Under the die of a press brake a long steel wedge slides lengthwise to raise the table. This nut turns the drive screw's rotation into that movement. One per machine, 150 a year.

The screw is steel, Tr20 x 4. Take its axis as datum. The channel is 60.1 wide, its floor is 20 below the axis and the table 25 above. At the start of travel there are 50 mm between the fixed end plate and the wedge's flat end; the screw runs on 50 mm into the wedge. The wedge's end is 60 wide and reaches from 20 below the axis to 23 above. It has four M6 threads, 14 deep, 42 apart across and 22 apart in height, with their middle 1 above the axis. Travel is 40 mm at 3 mm/s.

The nut pushes the wedge with up to 20 kN to raise the table and pulls it back with less. It must not turn. It is greased now and then, and has to outlast many small adjustments.

The main load is a push, so the nut bears flat against the wedge's end and the full 20 kN passes face to face. Four M6 screws only pull the wedge back and stop the nut from turning. Their heads are sunk 7 mm, clear of the end plate.

Bronze CuSn12 runs on the steel screw without seizing. The body is a plain block, so it is milled from bar, drilled and tapped.

It is 40 long, which fits the 50 mm gap and gives ten turns of thread. Their flanks have about π x 18 x 2 x 10 = 1,131 mm², so the pressure is 18 MPa at a very slow slide. At 58 wide and 40 high it stays 1 mm off the channel's walls and floor, and 4 mm below the table. The wedge keeps it in line, and the nut never rubs.

The table, the channel and the end plate shut the nut in, so without a hole of its own it couldn't be greased in place. A 4 mm hole runs from the middle of its side away from the operator into the thread, 1 mm above the axis and so midway between the screws. Its mouth is countersunk to 8 mm, for the grease gun's pointed nozzle. The channel's designer is asked for a plugged 10 mm hole through the wall opposite, 30 mm from the end plate and 21 mm above the floor, where the nut's hole stands at the start of travel. The nozzle has to be slim over its first 30 mm to reach through.

The model, in build123d:

```python
"""Crowning nut, drawn at its place in the machine at the start of travel: the screw's axis runs along x at y = 0, z = 845, and the wedge's end lies at x = -1500."""

from build123d import *

X, Y, Z = Vector(1, 0, 0), Vector(0, 1, 0), Vector(0, 0, 1)
CUT = Mode.SUBTRACT
SIDES = (-1, 1)  # left, right


def about(middle, width):
    return middle - width / 2, middle + width / 2


def rounds(starts, way, d, length, mode=Mode.ADD):
    """Round bosses, or holes, that run from each start along way."""
    with Locations(*[Plane(Vector(start), z_dir=way).location for start in starts]):
        Cylinder(d / 2, length, align=(Align.CENTER, Align.CENTER, Align.MIN), mode=mode)


def outline(plane, corners):
    """A sketch through corners (u, v), or (u, v, radius) where they are rounded."""
    with BuildSketch() as sketch:
        Polygon(*[corner[:2] for corner in corners], align=None)
        for u, v, radius in [corner for corner in corners if len(corner) == 3]:
            fillet(sketch.vertices().sort_by_distance((u, v, 0))[0], radius)
    return plane * sketch.sketch


def prism(axis, span, corners, mode=Mode.ADD):
    """An outline extruded over span: corners are (y, z) along X, (x, z) along Y, (x, y) along Z."""
    plane = Plane.YZ if axis is X else Plane.XZ if axis is Y else Plane.XY
    extrude(outline(plane, corners).moved(Pos(axis * min(span))), amount=abs(span[1] - span[0]), dir=axis, mode=mode)


def oblong(u, v, radius):
    return [(u[0], v[0], radius), (u[1], v[0], radius), (u[1], v[1], radius), (u[0], v[1], radius)]


SHEET = 2  # covers; every bend has an inside radius of one thickness
CLEAR = {4: 4.5, 5: 5.5, 6: 6.6, 8: 9, 10: 11, 12: 13.5, 16: 17.5, 20: 22, 24: 26, 30: 33}
HEAD = {4: 7, 5: 8.5, 6: 10, 8: 13, 10: 16, 12: 18, 16: 24, 20: 30, 24: 36}
CAP = "ISO4762"
SUNK = "ISO10642"


class Screws:
    """A pattern of like screws. at: under their heads; way: where they point; grip: what they pass before their thread; sunk: depth of the counterbore."""

    def __init__(self, standard, d, length, grip, way, at, sunk=0):
        self.standard, self.d, self.length, self.grip = standard, d, length, grip
        self.way, self.at, self.sunk = way, at, sunk

    def past(self, depth):
        return [Vector(p) + self.way * depth for p in self.at]


def clearance(*patterns):
    for s in patterns:
        rounds(s.at, s.way, CLEAR[s.d], s.grip, CUT)
        if s.sunk:
            rounds(s.at, -s.way, HEAD[s.d] + 2, s.sunk, CUT)
        if s.standard == SUNK:
            with Locations(*[Plane(Vector(p), z_dir=s.way).location for p in s.past(-0.2)]):
                Cone(1.12 * s.d + 0.2, 0, 1.12 * s.d + 0.2, align=(Align.CENTER, Align.CENTER, Align.MIN), mode=CUT)


class Bores:
    """Like holes for anything but fixing screws. at: their mouths; way: into the piece."""

    def __init__(self, d, depth, way, at):
        self.d, self.depth, self.way, self.at = d, depth, way, at

    def places(self, depth=0):
        return [Plane(Vector(p) + self.way * depth, z_dir=-self.way).location for p in self.at]


def bores(*each):
    for holes in each:
        rounds(holes.at, holes.way, holes.d, holes.depth, CUT)


FRAME_X, FRAME_T = 1330, 60  # side frames and cylinders
FRAME_IN, FRAME_OUT = about(FRAME_X, FRAME_T)
FRAME_TOP = 2440
THROAT = 410
SCALE_FRAME_X = (1388, 1403)
SCALE_Y = 205
SCALE_HEAD_Z = 1550
LINK_X = (1406, 1421)
SCALE_ROD = 80
LINK_Z = SCALE_HEAD_Z - SCALE_ROD
CROWN_SLOT, CROWN_FLOOR = 30, 825
TABLE_UNDER = 870
CROWN_AXIS = 845
CROWN_D = 20
CROWN_NUT_X = (-1540, -1500)
CROWN_NUT_SCREWS = Screws(CAP, 6, 45, 33, X, [(CROWN_NUT_X[0] + 7, y, z) for y in about(0, 42) for z in about(CROWN_AXIS + 1, 22)], 7)
CROWN_NUT_THREAD = Bores(CROWN_D, CROWN_NUT_X[1] - CROWN_NUT_X[0], X, [(CROWN_NUT_X[0], 0, CROWN_AXIS)])
CROWN_NUT_FEED, FEED_MOUTH = Bores(4, CROWN_SLOT - 1, -Y, [(sum(CROWN_NUT_X) / 2, CROWN_SLOT - 1, CROWN_AXIS + 1)]), 8  # for grease, from the side away from the operator; its mouth takes a pointed nozzle
HOOD_Z = (1922, 2737)
FASCIA_Z = (2180, 2720)
NOTCH_Z = 2280
LAMP_LONG = 1720
LAMP_Y = (-85, -55)
LAMP_ENTRY = Bores(12, SHEET, Z, [(30 - LAMP_LONG / 2, sum(LAMP_Y) / 2, NOTCH_Z)])
BOSS_HIGH = 15  # welded bosses, tapped M8
CABINET_Y = (620, 1420)
CABINET_Z = (880, 2080)
CABINET_DEEP = 278
CABINET_DOOR_DEEP = 20
CABINET_FACE = -FRAME_OUT - CABINET_DEEP - 2 - CABINET_DOOR_DEEP
CABINET_MOUTH = -FRAME_OUT - CABINET_DEEP
MOUNT_T = 3
MOUNT_FACE = -FRAME_OUT - SHEET - BOSS_HIGH - MOUNT_T


def on_cabinet(y, z, x=CABINET_FACE):
    return Plane((x, y, z), x_dir=-Y, z_dir=-X).location


class Module:
    """What clips onto a rail. wide: along it; ways: wire entries in its upper and in its lower side."""

    def __init__(self, wide, high, deep, ways):
        self.wide, self.high, self.deep, self.ways = wide, high, deep, ways


MODULES = {"End clip": Module(9.5, 48, 35, 0), "Terminal strip": Module(31.2, 48, 47, 6), "Valve terminals": Module(72.8, 48, 47, 14), "Supply terminals": Module(51, 48, 47, 5), "Motor terminals": Module(40.8, 48, 47, 4),
           "Pump breaker": Module(54, 85, 74, 3), "Pump contactor": Module(55, 114, 135, 4), "Soft starter": Module(45, 125, 120, 4), "Crowning breaker": Module(45, 97, 92, 3),
           "Crowning contactor": Module(45, 58, 78, 4), "Drive breaker": Module(18, 85, 74, 1), "Supply breaker": Module(18, 85, 74, 1), "Power supply": Module(85, 125, 130, 6),
           "Circuit protector": Module(36, 90, 80, 4), "Safety controller": Module(135, 100, 115, 25), "Axis controller": Module(130, 100, 80, 17), "Valve amplifier": Module(110, 100, 80, 18)}
RAIL_ROWS = {1050: ["Terminal strip"] * 11 + ["Supply terminals"], 1295: ["Circuit protector", "Safety controller", "Axis controller", "Valve amplifier"],
             1590: ["Drive breaker", "Supply breaker", "Power supply", "Crowning contactor", "Crowning contactor", "Crowning breaker", "Soft starter", "Pump contactor", "Pump breaker"],
             1850: ["Terminal strip"] * 2 + ["Valve terminals"] * 2 + ["Terminal strip", "Motor terminals"]}  # height of the rail -> what it carries, from the front of the machine backward
DIN_RAIL_Y = 1030
DUCT_Z = (1155, 1435, 1745)
TERMINAL_RAILS, DUCTS = [[Plane((MOUNT_FACE, DIN_RAIL_Y, z), x_dir=Y, z_dir=-X).location for z in heights] for heights in (RAIL_ROWS, DUCT_Z)]
SERVO_DRIVE = on_cabinet(722, 1590, MOUNT_FACE)
BOND_GLAND = Plane((-FRAME_OUT - 60, CABINET_Y[0] + 42, CABINET_Z[0]), z_dir=-Z).location  # for the frame's earth wire


def rail_row(k):
    """Names and places of what the k-th rail carries, between two end clips."""
    names = ["End clip", *list(RAIL_ROWS.values())[k], "End clip"]
    widths = [MODULES[name].wide for name in names]
    return [(name, TERMINAL_RAILS[k] * Pos(sum(widths[:n]) + (widths[n] - sum(widths)) / 2, 0, 2)) for n, name in enumerate(names)]


def clipped(name):
    return [place for k in range(len(RAIL_ROWS)) for other, place in rail_row(k) if other == name]


def entry(place, rank=0):
    """The gland in the cabinet's floor or roof that lines up with a place on the mounting plate; glands stand in two ranks."""
    upper = place.position.Z > max(DUCT_Z)
    return Plane((MOUNT_FACE - 50 - 40 * rank, place.position.Y, CABINET_Z[upper]), z_dir=Z if upper else -Z).location


CABINET_GLANDS = [entry(strip, k % 2) for k, strip in enumerate(clipped("Terminal strip"))] + [BOND_GLAND] + [entry(SERVO_DRIVE * Pos(x, 0, 0), 1) for x in about(0, -40)]
ties = {}  # name -> the copy that its mount sticks on, and the mount's place


def stick(name, on, at, out, along):
    ties[name] = on, Plane(at, x_dir=along, z_dir=out).location


for s, hand in zip(SIDES, ("left", "right")):
    n, frame = (3 + s) // 2, f"{hand.title()} side frame-1"
    stick(f"{hand} link", f"Scale link-{n}", (s * LINK_X[1], 110, LINK_Z + 15), X * s, -Z)
    stick(f"{hand} scale", f"Scale frame-{n}", (s * SCALE_FRAME_X[1], SCALE_Y + 52, 1620), X * s, Z)
    for name, z in (("high", 1300), ("low", 760)):
        stick(f"{hand} throat {name}", f"Scale frame-{n}", (s * SCALE_FRAME_X[1], THROAT + 55, z), X * s, -Z)
    for name, y, z, along in (("rear", 1400, 200, Z), ("middle", 1000, 470, -Y)):
        stick(f"{hand} {name}", frame, (s * FRAME_IN, y, z), X * -s, along)
    stick(f"{hand} top", frame, (s * FRAME_X, 640, FRAME_TOP), Z, Y)
stick("fascia", "Fascia-1", (LAMP_ENTRY.at[0][0], LAMP_Y[0], FASCIA_Z[1] - SHEET), -Z, Y)
for name, x in (("inner", -1020), ("outer", -1380)):
    stick(f"hood {name}", "Hood top-1", (x, 20, HOOD_Z[1] - SHEET), -Z, -X)
stick("lamp", "Left side frame-1", (-FRAME_OUT, 740, 2340), -X, Y)
stick("pendant", "Left side frame-1", (-FRAME_OUT, 545, 2070), -X, Z)
for name, place in zip(("servo encoder", "servo motor"), CABINET_GLANDS[-2:]):
    stick(name, "Mounting plate-1", (MOUNT_FACE, place.position.Y, 1220), -X, Z)
stick("drive", "Mounting plate-1", (MOUNT_FACE, 745, DUCT_Z[2]), -X, Y)
stick("wall", "Cabinet-1", (CABINET_MOUTH + 80, CABINET_Y[1] - SHEET, 1060), -Y, Z)
for name, y, z in (("door", 1365, 1530), ("fan", 1235, 1400)):
    stick(name, "Cabinet door-1", (CABINET_FACE + SHEET, y, z), X, Z)

with BuildPart() as nut:
    prism(X, CROWN_NUT_X, oblong(about(0, 2 * CROWN_SLOT - 2), (CROWN_FLOOR + 1, TABLE_UNDER - 4), 3))
    bores(CROWN_NUT_THREAD)
    clearance(CROWN_NUT_SCREWS)
    with Locations(*CROWN_NUT_FEED.places()):
        CounterSinkHole(CROWN_NUT_FEED.d / 2, FEED_MOUTH / 2, CROWN_NUT_FEED.depth, 90)

result = nut.part
```
